The height lever of a mower locks when fully raised, and the operator frees it with his thumb at the lever's end. Design the part inside the lever that passes the thumb's push to the catch. Distances run from the lever's pivot along its tube, which has a 19 mm bore and ends at 425 mm; the grip's end, with a 19 mm hole, is at 428. The catch is a 12 mm hardened spring pin across the tube, at 112 mm while the lever moves. It springs outward by 10 mm to lock and has 2 mm to spare inward. A compression spring of 16 mm outside diameter pushes outward, with its upper end at 92 mm while the lever moves. The pin's side load goes into the tube. 3,000 a year, outdoors.

A single straight rod can be push rod, spring seat and thumb button at once. At 18 mm diameter it runs in the 19 mm bore with 0.5 mm a side, and its end is broad enough for a thumb.

It starts at 92 mm, on the spring, and is 351 mm long. The button therefore stands 15 mm beyond the grip while the lever moves, and 25 mm when locked. Pressing it 10 mm frees the catch without the thumb reaching the grip.

A 12 mm cross hole, 20 mm from the lower end, holds the spring pin by its own grip. It leaves about 56 mm² of steel, ample for a thumb's push.

The load is small, so S235 rod is enough. It is cut, chamfered by 1 mm at both ends and drilled, then powder-coated black.

CAD program (FreeCAD, mm):

```python
"""Catch rod. Its upper end is the thumb button.

The origin is on the catch pin's axis, 112 mm from the lever's pivot while the lever moves; Z points outward along the tube.
"""

import FreeCAD as App
import Part
from FreeCAD import Vector

CATCH_PIN_D = 12
CATCH_ROD_D, CATCH_ROD_L, CATCH_TAIL = 18, 351, 20

rod = Part.makeCylinder(CATCH_ROD_D / 2, CATCH_ROD_L, Vector(0, 0, -CATCH_TAIL))
rod = rod.makeChamfer(1, [e for e in rod.Edges if isinstance(e.Curve, Part.Circle)])

pin_hole = Part.makeCylinder(
    CATCH_PIN_D / 2,
    CATCH_ROD_D + 1,
    Vector(-(CATCH_ROD_D + 1) / 2, 0, 0),
    Vector(1, 0, 0),
)

result = rod.cut(pin_hole)
Part.show(result)
```
